Four of these go in each pit cover, 4,000 a year. Each is a fixed bearing for the 12 mm hinge rod of a steel grating leaf.

All sizes are from the rod's axis. The frame's ledge is 15 mm below and 3 mm thick, and may be cut through. The rear wall's inner face is 19 mm behind, with a 6 mm radius in the corner. The rim is 12 mm above. A cover strip ends against the bearing's inner face; its front edge is 10 mm forward. The leaf's end bar swings over with its face 18 mm from the axis.

Along the rod there is 9 mm between the leaf's ear and a peg that limits side play to 1 mm. The ear must never come nearer than 2 mm.

A shut leaf rests on the ledge and must not load the rod. Open, it pulls up with 2.2 kN. The site is wet and silty.

The lug is 5 mm S355 plate, laser-cut and tumbled to take off the burrs. In the 9 mm space that leaves 1 mm to the peg and 3 mm to the ear, which also lets zinc drain when the whole cover is galvanized.

The hole is 15 mm, so the rod has 1.5 mm all round and hangs free when the leaf is shut. Above the hole 4.5 mm remains below the rim. As a beam built in across the hole it sees 2200 x (15/8) / (5 x 4.5²/6) = 244 MPa, under the 355 MPa yield.

The nose reaches 15 mm forward, which leaves the swinging bar 1.5 mm with the play taken up. Above the axis it slopes back to the cover strip's front edge, where 0.9 mm is left. The heel is clipped by 6 mm to clear the corner radius. A tenon 12 mm long drops through the ledge, locates the lug and is welded from below.

CAD program (FreeCAD, mm):

```python
"""Hinge lug. Origin on the rod axis. Its corners are clipped: in front for the band's swing, behind for the rail's bend."""

import FreeCAD as App
import Part
from FreeCAD import Vector

HEIGHT = 30
SHEET = 3
REAR_BEND_R = 6  # the rear rail is S355, which needs a wider bend
FLAT_T = 5  # side bars, end bands and lugs
ROD_SET = 22
EAR_R = 12  # also the rod's depth under the rim; the ear turns clear of the ledge
LUG_HOLE = 15  # 1.5 a side: room for zinc, and the shut leaf lies on the ledge
LUG_NOSE = 15  # rod axis to the lug's front
TENON = 12  # locates a lug in the rear ledge, and is plug-welded from below
ROOT = 0.2  # weld gap round a tenon, behind a lug and at each end of a cover
COVER_W = 32
ROD_Z = HEIGHT - EAR_R
SEAT = SHEET - ROD_Z  # the ledge's top, from the rod axis
LUG_BACK = ROD_SET - SHEET - ROOT

outline = [
    (-LUG_NOSE, SEAT),
    (-TENON / 2, SEAT), (-TENON / 2, SEAT - SHEET), (TENON / 2, SEAT - SHEET), (TENON / 2, SEAT),
    (LUG_BACK - REAR_BEND_R, SEAT), (LUG_BACK, SEAT + REAR_BEND_R),
    (LUG_BACK, EAR_R), (ROD_SET - COVER_W, EAR_R), (-LUG_NOSE, 0),
]
points = [Vector(-FLAT_T / 2, y, z) for y, z in outline]
lug = Part.Face(Part.makePolygon(points + points[:1])).extrude(Vector(FLAT_T, 0, 0))
lug = lug.cut(Part.makeCylinder(LUG_HOLE / 2, FLAT_T + 2, Vector(-FLAT_T / 2 - 1, 0, 0), Vector(1, 0, 0)))

result = lug
Part.show(result)
```
